- The first of two segments of a gripper finger, between knuckle and tip joint.
- Datum: the knuckle pin, 4 mm across, on which the segment turns; x toward the back, z along the finger.
- Tip pin: 4 mm, at z = 44, held fast in this segment. The tip swings on it with lugs 12.4 mm wide overall.
- The tip must stop when straight and after curling 40° forward. Its teeth then press with 1.6 Nm, at radii up to 8.2 mm from the tip pin.
- A crank mechanism up to 12.4 mm wide works inside, and a 2 mm link runs up the middle to the tip.
- A fixed metal fin, 8 mm wide, stands inside the segment's lower end and holds the knuckle pin. Its back is round about that pin, at a radius of 20.2 mm; the segment must swing clear of it.
- A spring's leg lies 2.6 mm behind the tip pin and reaches 10 mm down; it needs something to bear on.
- A rubber gripping pad is bonded on the front.
- Force on each pin: up to 340 N. The palm's cover below it is 22 mm wide.
- 400 a year, handled daily, wiped clean.

The segment is a housing, a bearing and an end stop at once. Those inner shapes suit sintered PA12, printed lying on its side; the pin holes are then reamed through both cheeks together.

- It is 22 mm wide with a 13 mm cavity, so each cheek is 4.5 mm thick. Both pins bear on the full thickness: 340 / (4 × 9) = 9.4 MPa, acceptable for slow, greased motion, though wear needs a life test.
- The knuckle hole is 4.1 mm and runs free. The tip hole is 3.95 mm and grips its pin.
- Inside each cheek a block ends the curl at 40°. The teeth land on 2.4 × 9 = 21.6 mm² in all, with 1.6 Nm / 7 mm = 230 N, or 11 MPa. A gap of 3.4 mm between the blocks lets the link through.
- The top edge stops the tip when the finger is straight.
- A small bar across the cavity holds the spring's leg.
- The front is cut back for the pad's sole, with a shallow seat on each side for its flaps.

The model, in CadQuery:

```python
"""Near finger segment. Its cheeks bear on both pins with their whole thickness."""

import math
import cadquery as cq

NEAR_L, FINGER_W, FINGER_PLAY = 44, 22, 0.3
TIP_CURL = 40
FINGER_PIN, INSIDE_W = 4, 13
KNUCKLE_R, TIP_KNUCKLE_R = 6, 7.3
TIP_GAP = 2.8  # between the tip's lugs, for link and spring
STOP_TOOTH = (5.5, 8.2, 42.2)  # on each of the tip's lugs: the radii of its root and its end, and the top of the notch behind it
STOP_BLOCK = (34, 41.5, 15.5)  # inside each cheek of the near segment: bottom, top and back
SPRING_WIRE = 0.6
SPRING_D = 5.2
SPRING_LEG = 10
SEAM_LINE, KEYHOLE = ((2, -7), (26, 2)), (7.2, -5.6, 3)  # between base and near segment, and the round relief at its front end
PIVOT_DOTS, DOT = ((3.5, 4), (2.5, NEAR_L - 4.5)), (1.2, 0.8)  # a dimple beside each pin, on both sides
NEAR_ROWS = [(-8, -6, 24, 11, 7), (2, -6, 23, 11, 7), (22, -6, 19.8, 11, 7), (42, -7.4, 16.6, 11, 7), (53, -7.4, 15.6, 11, 7)]
PAD_PROUD = 1.1  # the rubber stands so far in front of the segments
NEAR_PAD_EDGE = [(-2, 11.5), (2.8, 15), (5, 24), (2.8, 32.5), (-2, 36)]
NEAR_PAD_SOLE = [(-3.8, 11.5), (-0.8, 17), (0.4, 24), (-1, 31), (-5.2, 36)]
TONGUE_R = TIP_KNUCKLE_R + PAD_PROUD
PAD_FLAP = 1.4

SIDE = "XZ"  # a sketch on it is the finger seen from its side
TIP_PIN = (0, NEAR_L)
RUNS, HOLDS = 0.1, -0.05  # a pin's reamed hole, over the pin


def across_polygon(points, width):
    return cq.Workplane(SIDE).polyline(points).close().extrude(width / 2, both=True)


def across_round(at, d, width):
    return cq.Workplane(SIDE).moveTo(*at).circle(d / 2).extrude(width / 2, both=True)


def finger_body(rows):
    sections = []
    for z, front, back, half, corner in rows:
        section = cq.Workplane("XY", origin=((front + back) / 2, 0, z)).rect(back - front, 2 * half).val()
        for side, radius in ((">X", corner), ("<X", 1.5)):
            section = section.fillet2D(radius, cq.Workplane(obj=section).vertices(side).vals())
        sections.append(section)
    return cq.Workplane(obj=cq.Solid.makeLoft(sections))


def in_front_of(curve, width):
    """All that lies on the gripping side of a curve through these points."""
    return (
        cq.Workplane(SIDE)
        .spline(curve)
        .lineTo(-20, curve[-1][1])
        .lineTo(-20, curve[0][1])
        .close()
        .extrude(width / 2, both=True)
    )


def seam_z(x):
    (x0, z0), (x1, z1) = SEAM_LINE
    return z0 + (x - x0) * (z1 - z0) / (x1 - x0)


def near_pad_room():
    """The pad's place on the near segment: a sole, and a flap on each side."""
    return (
        in_front_of(NEAR_PAD_EDGE, 2 * FINGER_W)
        .cut(cq.Workplane("XY").box(40, FINGER_W - 2 * PAD_FLAP, 100))
        .union(in_front_of(NEAR_PAD_SOLE, FINGER_W - 2 * PAD_FLAP))
    )


NEAR_HOLES = [((0, 0), FINGER_PIN + RUNS), (TIP_PIN, FINGER_PIN + HOLDS)]

(bottom, top, back), half_gap = STOP_BLOCK, TIP_GAP / 2 + FINGER_PLAY


def on_stop_face(z):
    return ((NEAR_L - z) * math.tan(math.radians(TIP_CURL)), z)


outline = (
    across_polygon(
        [(0, -KNUCKLE_R), (5, seam_z(5)), (30, seam_z(30)), (30, NEAR_L + 1), (0, NEAR_L + 1),
         (0, NEAR_L - 5), (-10, NEAR_L - 5), (-10, 0), (0, 0)],
        2 * FINGER_W,
    )
    .union(across_round(TIP_PIN, 2 * TIP_KNUCKLE_R, 2 * FINGER_W))
    .union(across_round((0, 0), 2 * (KNUCKLE_R - 0.05), 2 * FINGER_W))
    .cut(across_round(KEYHOLE[:2], KEYHOLE[2], 3 * FINGER_W))
)

# room for fin, crank, link and the tip's lugs, to beyond the tip's whole curl
inside = across_polygon(
    [(-8, -9), (20.8, -9), (20.6, 2), (17.4, 20), (13.6, 42), (12.2, 54), (1.9, 54), (1.9, 24),
     (1.5, 20.5), (0.4, 16.6), (-4.6, 7.4), (-4.6, 4.8), (-8, 3)],
    INSIDE_W,
).union(across_round(TIP_PIN, 2 * (TONGUE_R + FINGER_PLAY), INSIDE_W))

# the tip's teeth stop on these blocks at the end of its curl; the link runs between them
stop_blocks = (
    cq.Workplane(SIDE)
    .workplane(offset=half_gap)
    .polyline([on_stop_face(bottom), (back, bottom), (back, top), on_stop_face(top)])
    .close()
    .extrude(INSIDE_W / 2 - half_gap)
    .cut(across_round(TIP_PIN, 2 * (STOP_TOOTH[0] + FINGER_PLAY), 2 * FINGER_W))
    .mirror("XZ", union=True)
)

# the spring's leg bears on this bar
spring_bar = (
    cq.Workplane("XY")
    .box(1.8, INSIDE_W, 3, centered=(False, True, False))
    .translate((SPRING_D / 2 + SPRING_WIRE / 2, 0, NEAR_L - SPRING_LEG - 1))
)

near = (
    finger_body(NEAR_ROWS)
    .intersect(outline)
    .cut(inside)
    .union(stop_blocks)
    .cut(near_pad_room())
    .union(spring_bar)
)
for pin, d in NEAR_HOLES:
    near = near.cut(across_round(pin, d, 2 * FINGER_W))
for side in (-1, 1):
    near = near.cut(
        cq.Workplane(SIDE)
        .workplane(offset=side * FINGER_W / 2)
        .pushPoints(PIVOT_DOTS)
        .circle(DOT[0] / 2)
        .extrude(DOT[1], both=True)
    )

result = near
```
